Two level axes of a probe positioner are set by hand, each through a fine screw that moves the probe 1.4 µm per degree. This is the knob for those screws. The user turns it by single degrees while looking into a microscope, often with gloves on.

Datum: the face of the screw's 7 mm collar, on which the knob seats.
- Spigot: 5.47 mm in diameter and 7 mm long, with a flat 2.35 mm from the axis that starts 0.5 mm from the collar.
- The knob must come off for cleaning, and may not slip on the screw.
- On one axis, the knob of the base's lever passes 16.7 mm from the screw's axis.

Turning takes about 0.01 N m; a careless hand may knock it with 100 N. It works in a clean room at 15 to 35 °C, is wiped with a cloth, and must not flake. With two on each unit, we need 800 a year.

Single degrees must be felt at the fingertips, so the rim should be large. At 27 mm across, a degree is 13.5 × π/180 = 0.24 mm of finger travel, and 0.01 N m takes only 0.7 N at the rim. The lever's knob still passes 3.2 mm clear.

The grip is 8 mm wide, with 56 shallow flutes about 1.5 mm apart for a gloved finger. Its edges are rounded to 1.3 mm.

An 11 mm hub, 4 mm long, carries the M2.5 set screw beside the grip, where a key reaches it directly. The wall there gives 2.75 mm of thread, and the screw bears on the spigot's flat, so the knob can't slip round.

The bore runs on into the grip to hold the spigot's full 7 mm. It is reamed 0.3 mm deeper than that, so the hub seats on the collar first. The front stays closed.

Brass C360 turns and taps quickly at 800 a year. Nickel plating keeps the handled surface from tarnishing.

The model, in build123d:

```python
"""Drive knob."""

from typing import NamedTuple
from build123d import *

class Screw(NamedTuple):
    """An ISO 4762 size with its holes."""

    d: float
    pitch: float
    head: float
    key: float
    clear: float
    bore: float


class Knurl(NamedTuple):
    """A straight knurl, cut as round flutes between bright lands."""

    d: float
    flutes: int
    depth: float


M2_5 = Screw(2.5, 0.45, 4.5, 2, 2.9, 5)
EDGE = 0.3
REAM_STOCK = 0.2
SPIGOT_D = 5.5
SPIGOT_L = 7
KNOB_D, KNOB_H, KNOB_RIM_R, HUB_D, HUB_H = 27, 8, 1.3, 11, 4
KNOB_REAM_PAST, KNOB_DRILL_PAST = 0.3, 0.9  # beyond the spigot's end
FLUTE_D = 1.5
KNURL = Knurl(KNOB_D, flutes=56, depth=0.2)
UP, DOWN = (0, 0, 1), (0, 0, -1)
ON_FLOOR = (Align.CENTER, Align.CENTER, Align.MIN)
HANGING = (Align.CENTER, Align.CENTER, Align.MAX)


def facing(normal, points):
    """Places on a face, with z out of it."""
    return [Plane(point, z_dir=normal).location for point in points]


def level(z, points, normal=UP):
    return facing(normal, [(x, y, z) for x, y in points])


def drilled(places, d, depth):
    with Locations(*places):
        Cylinder(d / 2, depth, align=HANGING, mode=Mode.SUBTRACT)


def knurled(knurl, z, height):
    with BuildSketch(Plane.XY.offset(z)) as flutes:
        with PolarLocations((knurl.d + FLUTE_D) / 2 - knurl.depth, knurl.flutes):
            Circle(FLUTE_D / 2)
    extrude(flutes.sketch, amount=height, mode=Mode.SUBTRACT)


def knurled_knob(knurl, hub, spigot_end):
    with BuildPart() as knob:
        with Locations((0, 0, hub)):
            Cylinder(knurl.d / 2, KNOB_H, align=ON_FLOOR)
        fillet(knob.edges().filter_by(GeomType.CIRCLE), KNOB_RIM_R)
        knurled(knurl, hub, KNOB_H)
        Cylinder(HUB_D / 2, hub, align=ON_FLOOR)
        chamfer(knob.edges().group_by(Axis.Z)[0], EDGE)
        drilled(level(0, [(0, 0)], DOWN), SPIGOT_D, spigot_end + KNOB_REAM_PAST)
        drilled(level(0, [(0, 0)], DOWN), SPIGOT_D - REAM_STOCK, spigot_end + KNOB_DRILL_PAST)
    return knob.part


blank = knurled_knob(KNURL, HUB_H, SPIGOT_L)
with BuildPart() as knob:
    add(blank)
    drilled(facing((1, 0, 0), [(HUB_D / 2, 0, HUB_H / 2)]), M2_5.d, HUB_D / 2)  # set screw

result = knob.part
```
